- Carries one motor of a four-rotor spraying drone out from its folding hinge. Length positions are from the tube's inner end.
- Inner end: bottoms in a 30 mm bore, gripped over the first 58 mm. M4 screws enter from both sides at 44 mm.
- Outer end: bottoms 363 mm out in another 30 mm bore, gripped over the last 61 mm. A 3.5 mm screw point enters one side at 355.5 mm, in line with the inner screws, and sets the motor upright.
- Inside run two AWG10 power leads and a signal pair, through a rubber bush at the inner end.
- Peak thrust is 125 N upward, 354 mm beyond the mouth of the inner grip.
- Weather, vibration and pesticide mist.
- 1,600 a year.

Bending at the inner grip's mouth governs: 125 N x 0.354 m = 44 N m. With the outside fixed at 30 mm, a 2 mm wall gives a section modulus of 1,155 mm³ and 38 MPa, and leaves a 26 mm bore for the leads.

I choose wound carbon fibre tube with at least 70 GPa lengthwise, and with some fibres running round it so that the grips and screws don't split it. It weighs about 40% less than the same tube in aluminium and cannot corrode. How much it bends and vibrates depends on the winding, so a sample needs testing before the order. Phenolic laminate, which is lighter still and doesn't conduct, is too soft for this arm: at its usual 7 GPa or so, peak thrust lifts the motor about 15 mm and tilts it 3°, too much for steady flight. Carbon fibre cuts that to 1.5 mm and 0.3°.

Carbon fibre conducts, so a chafed lead could short on it: I ask the designer of the leads for a braided polyester sleeve over them through the whole tube. In the wet it also corrodes bare aluminium that touches it, so I ask the designers of the parts at both ends to anodise any aluminium bore.

The tube is bought to diameter and sawn to 363 mm. One jig drills both ends, because the angle between the holes decides whether the motor stands upright. The inner hole is 4.2 mm through both walls, on the sides where bending stress is least. The outer one is 3.6 mm through one wall only, a close fit on the screw's point.

CAD program (CadQuery, mm):

```python
"""Arm tube, of wound carbon fibre with at least 70 GPa lengthwise."""

import cadquery as cq

DOWEL_PLAY = 0.1
SOCKET_FLOOR = 10
TUBE_SCREW_X = 54
TUBE_D, TUBE_WALL, MOTOR_STATION = 30, 2, 422  # the tube is sold ground, 0 to 0.05 under size
MOUNT_SEAT = -49
DOG_X = -56.5
DOG = (3.5, 2.5)
TUBE_L = MOTOR_STATION + MOUNT_SEAT - SOCKET_FLOOR


def hole(x):
    return cq.Workplane("ZX", origin=(x, 0, 0))


screw_hole = (
    hole(TUBE_SCREW_X - SOCKET_FLOOR)
    .circle(4.2 / 2)
    .extrude(TUBE_D, both=True)
)
dog_hole = (
    hole(TUBE_L + DOG_X - MOUNT_SEAT)
    .circle((DOG[0] + DOWEL_PLAY) / 2)
    .extrude(TUBE_D)
)

tube = (
    cq.Workplane("YZ")
    .circle(TUBE_D / 2)
    .circle(TUBE_D / 2 - TUBE_WALL)
    .extrude(TUBE_L)
    .cut(screw_hole)
    .cut(dog_hole)
)

result = tube
```
